A penny weighing 9.4 g has to tip a balanced lever, and the lever turns on this post. It stands out from a brass plate 2.5 mm thick with a 2.7 mm hole, and an M2.5 × 6 screw can reach it from the plate's other side. The lever has a brass bush 20 mm long with a 4 mm bore, whose near end must sit 3.35 mm from the plate. A standard DIN 6799 clip for a 3.2 mm groove, 0.6 mm thick, should keep it on, so a repairer can take it off. The lever weighs about 2 N, swings 12 degrees, and carries the coin 78 mm from the pivot, where it may stray sideways by no more than 0.2 mm. 100 a year.

So light a push allows little friction and little wobble. The post is steel, for a brass bush, and 3.97 mm in diameter. That 0.03 mm of play over 20 mm of bush lets the coin stray by about 0.12 mm at 78 mm.

The foot is 8 mm across, so that one screw holds the post square to the plate, and 3.3 mm high. It thus ends 0.05 mm before the bush. The clip's groove starts 20.05 mm further on, level with the bush's far end, and the clip's 0.05 mm of play in the groove is all the room at that end. Beyond the groove a short collar of full diameter backs the clip.

The ends are this close because the coin also strays by as much as the lever slides. With 0.1 mm left at each end, and the clip's play on top, the lever could slide 0.1 mm toward the plate and 0.15 mm away from it. With the 0.12 mm from the bush that would make 0.22 and 0.27 mm, against 0.2 mm allowed. Here the lever slides 0.05 mm either way, and the coin strays by 0.17 mm.

The M2.5 thread is 4.3 mm deep and runs a little way into the thin part. There the lever's weight, 2 N at about 10 mm, makes only 4 MPa. The post is turned and grooved from bar, then faced and tapped from behind.

CAD program (OpenSCAD, mm):

```openscad
// Trip post.

$fn = 96;

RUN = 0.05;  // play of a running fit, and of a pin or bush that is set in retaining compound
SHAKE = 0.1;  // end play
LEAD_IN = 0.3;
PITCH = [[2, 0.4], [2.5, 0.45], [3, 0.5], [5, 0.8]];  // ISO metric coarse
COIN_Y = 70.3;
PLATE_T = 2.5;
FRONT_IN = 22.5;
PLATE_GAP = 36;
BACK_OUT = FRONT_IN + PLATE_GAP + PLATE_T;
LEVER_POST_D = 4;
LEVER_PLAY = 0.03;
BUSH_COLLAR = 1.95;
POST_FOOT_D = 8;
TRIP_T = 2;
TRIP_BUSH_L = 20;
POCKET_W = 4;
TRIP_Y = COIN_Y - POCKET_W / 2;
eps = 0.01;

// Revolves corners [radius, z] about Z.
module lathe(corners) {
    rotate_extrude() polygon(corners);
}

// A stepped shaft along Z from start: steps are [diameter, z of its end]. Both ends are chamfered.
module shaft(steps, start = 0) {
    corners = [
        for (k = [0 : len(steps) - 1], end = [0, 1])
            [steps[k][0] / 2, end == 1 ? steps[k][1] : k == 0 ? start : steps[k - 1][1]]
    ];
    last = len(corners) - 1;
    r0 = corners[0][0];
    z0 = corners[0][1];
    r1 = corners[last][0];
    z1 = corners[last][1];
    c0 = min(LEAD_IN, r0 / 4);
    c1 = min(LEAD_IN, r1 / 4);
    lathe(concat(
        [[0, z0], [r0 - c0, z0], [r0, z0 + c0]],
        [for (k = [1 : last - 1]) corners[k]],
        [[r1, z1 - c1], [r1 - c1, z1], [0, z1]]
    ));
}

// A hole up from the foot.
module drill(diameter, depth) {
    translate([0, 0, -eps]) cylinder(d = diameter, h = depth + eps);
}

// A blind tapped hole, drilled three pitches deeper than its thread.
module tap(size, depth) {
    pitch = lookup(size, PITCH);
    drill(size, depth);
    drill(size - pitch, depth + 3 * pitch);
}

CLIP_T = 0.6;
CLIP_GROOVE = 3.2;
TRIP_SHOULDER = TRIP_Y - TRIP_T - BUSH_COLLAR - SHAKE / 2 - BACK_OUT;
TRIP_ROOM = TRIP_BUSH_L + SHAKE - RUN;  // the clip's play in its groove gives the rest of the end play

groove = TRIP_SHOULDER + TRIP_ROOM;
journal = LEVER_POST_D - LEVER_PLAY;

difference() {
    shaft([
        [POST_FOOT_D, TRIP_SHOULDER],
        [journal, groove],
        [CLIP_GROOVE, groove + CLIP_T + RUN],
        [journal, groove + 2]
    ]);
    tap(2.5, 4.3);
}
```
